Inside a robot's wrist a 30 mm hollow shaft carries a mitre gear on its overhung end. Design the housing for its bearings, so that shaft and bearings can be built up on the bench and fitted as one unit.

Zero is the point where the gears' axes cross; distances run back along the shaft.

- The gear's hub ends at 52 mm, and the first bearing starts there. A ring on the shaft holds the second bearing's rear face at 110 mm.
- Bearings: two sealed 6006, 30 x 55 x 13 mm. The front one sees an estimated 5.1 kN at the peak.
- A lip seal, 30 x 40 x 7 mm, must keep the wrist's oil from running back.
- The wrist's aluminium wall has a 70 mm bore from 70 to 102 mm. Its rear face is recessed to 108 mm across, with four M6 threads on an 88 mm circle.

Thrust is 300 N either way, speed up to 2,850 rpm. 300 a year.

The gear is overhung, so the bearings should stand as far apart as the space allows and share one true axis. A turned C45 sleeve from 52 to 110 mm puts one at each end, 45 mm apart between centres. Both 55 mm seats are ground in one holding.

Each outer ring rests against a shoulder on its inner side, so one bearing takes the thrust backward and the other forward, with no nuts or circlips. The front shoulder has a 49 mm bore: with its 0.5 mm chamfer it is flat from 50 mm outward, and the ring's own corner of 1 to 1.5 mm leaves at least 1 mm of that to rest on. A 51 mm bore would leave 0.5 mm at best, and nothing at worst. The seal sits just inside the rear bearing in a 40 mm seat. A rib with a 35 mm bore backs it and clears the shaft by 2.5 mm.

The outside is 69.99 mm, a close sliding fit in the wall that sets the gear's position. A flange 104 mm across and 8 mm thick lands on the wall's rear face at 102 mm, with four clearance holes for the M6 screws. It is laid in liquid gasket, or oil would creep back through the sliding fit, past the outside of the sleeve.

The part in CadQuery (millimetres):

```python
"""Root cartridge."""

import cadquery as cq

CLEARANCE = {3: 3.4, 4: 4.5, 5: 5.5, 6: 6.6, 8: 9, 10: 11, 12: 13.5, 16: 17.5, 20: 22, 24: 26}  # ISO 273

BEARINGS = {6004: (20, 42, 12), 6006: (30, 55, 13), 6804: (20, 32, 7), 6806: (30, 42, 7), 6908: (40, 62, 12), 6914: (70, 100, 16), 5008: (40, 68, 38)}

MITRE_BACK = 52
ROOT_CARTRIDGE, CARTRIDGE_LIP = 102, 8  # from the point where the gears' axes cross to the flange's front face, and the flange's thickness
A5_SEAL = (30, 40, 7)
CARTRIDGE_D = 70
CARTRIDGE_FLANGE = 104


def make_cartridge(face, number, seal, edge=0.5):
    """A sleeve with a bearing at each end, and a seat for a seal just inside the rear one; z runs back along the shaft from the point where the gears' axes cross."""
    r, width, end, fit = BEARINGS[number][1] / 2, BEARINGS[number][2], face + CARTRIDGE_LIP, CARTRIDGE_D / 2 - 0.005
    step, shoulder, floor = seal[1] / 2, r - 3, end - width - seal[2] - 1  # the shoulder reaches in past the bearing's own corner
    rib = step - 2.5
    flange = CARTRIDGE_FLANGE / 2
    outside = [
        (r + edge, MITRE_BACK),
        (fit - 1, MITRE_BACK),
        (fit, MITRE_BACK + 1),
        (fit, face),
        (flange - edge, face),
        (flange, face + edge),
        (flange, end - edge),
        (flange - edge, end),
    ]
    inside = [
        (r + edge, end),
        (r, end - edge),
        (r, end - width),
        (step + 0.3, end - width),
        (step, end - width - 0.3),
        (step, floor),
        (rib + edge, floor),
        (rib, floor - edge),
        (rib, floor - 3 + edge),
        (rib + edge, floor - 3),
        (shoulder, floor - 3),
        (shoulder, MITRE_BACK + width + edge),
        (shoulder + edge, MITRE_BACK + width),
        (r, MITRE_BACK + width),
        (r, MITRE_BACK + edge),
    ]
    return (
        cq.Workplane("XZ")
        .polyline(outside + inside)
        .close()
        .revolve(360, (0, 0, 0), (0, 1, 0))
        .faces(">Z")
        .workplane(origin=(0, 0, 0))
        .polarArray(88 / 2, 45, 360, 4)
        .hole(CLEARANCE[6])
    )


result = make_cartridge(ROOT_CARTRIDGE, 6006, A5_SEAL)
```
